- Turns the gas path through 90° from a pump head's side port into a tube that runs along the pump to a second head.
- Datum: the port's axis and the head's flat face. The port has a recess 15.6 across to 4.2 deep, then 13.5 to 6.5 deep, then a G1/4 thread to 21 deep. An O-ring 13 x 1.5 seals in the recess.
- The gas passage in the head is 6.5 across.
- The tube, 10 x 8 and 96 long, lies 16 from the face. The two ports are 140 apart, and an elbow on each must end up facing the tube.
- A union nut, M16 x 1.5 with 10 mm of thread, presses an O-ring 9.5 x 1.5 against the elbow's end.
- Users slide the tube out to rinse it, with both elbows in place.
- Wet, corrosive vapour, with water, ethanol and acetone in it, from vacuum to 1 bar gauge.
- 6,000 a year.

A threaded elbow rarely stops at the right angle, so this one doesn't seal on its collar. It has a plain neck, 13.16 mm across, inside the port's 15.6 mm recess. The 1.5 mm O-ring is squeezed into 1.22 there, or 19%, at any angle. The elbow can be backed off by up to a turn, 1.34 mm, to face the tube. A 15.4 mm land keeps the ring in.

It is injection moulded in PFA, which stands water, ethanol and acetone. PVDF stands water and ethanol vapour, but acetone swells and softens it, so a PVDF elbow would miss the brief. PFA shrinks by about 4% as it cools. The model gives the finished sizes, and the mould is cut larger to suit. Without that allowance the neck would come out 0.5 mm too thin, and its O-ring would be squeezed by 1% instead of 19%. PFA's melt attacks plain tool steel, so the mould is made of a corrosion-resistant one. Two tapered cores meet at the corner. The bore is nowhere under 6.8 mm, so it doesn't choke the 6.5 mm passage.

The arm ends 27 mm from the port's axis, which leaves 5 mm of the tube in each elbow. The socket is 11 deep. The tube can therefore slide 6 mm further into one elbow and come 1 mm clear of the other.

The arm's end is 16 mm across for the nut's thread, with 2.8 mm of wall round the socket, thread included.

CAD program (CadQuery, mm):

```python
"""Elbow. It seals on its plain neck, so it can be turned back by up to one turn to face the other elbow."""

import cadquery as cq

# Moulded in PFA. These are the finished sizes; the mould is cut larger for the shrinkage
head_af = 104
pipe_d = 13.16
pipe_len = 12
collar_d = 20
land_d, land_len, neck_len = 15.4, 2, 6.5  # of the elbow
link_x = 68
union_d = 16
socket_y = 16
spigot_y = 27

reach, end = link_x - head_af / 2, -neck_len - pipe_len


def turned(plane, *points):
    """A solid of revolution about the plane's local y, from (r, y) corners."""
    return plane.polyline(points).close().revolve(360, (0, 0, 0), (0, 1, 0))


upright = cq.Workplane("XZ")
branch = cq.Workplane("XY", origin=(0, 0, reach))


def elbow_bores():
    first = turned(upright, (0, end), (4.2, end), (3.85, reach + 4), (0, reach + 4))
    second = turned(branch, (0, 0), (3.4, 0), (3.6, socket_y), (5.1, socket_y), (5.2, spigot_y), (0, spigot_y))
    return first, second


body = turned(upright, (0, end), (pipe_d / 2, end), (pipe_d / 2, -land_len), (land_d / 2, -land_len), (land_d / 2, 0),
              (collar_d / 2, 0), (collar_d / 2, 3), (7, 3.2), (7, reach + 6.8), (0, reach + 7))
body = body.edges("%CIRCLE").edges(">Z").fillet(3)
body = body.union(turned(branch, (0, 0), (6, 0), (6, socket_y - 3), (union_d / 2, socket_y - 1),
                         (union_d / 2, spigot_y), (0, spigot_y)))
for bore in elbow_bores():
    body = body.cut(bore)

result = body
```
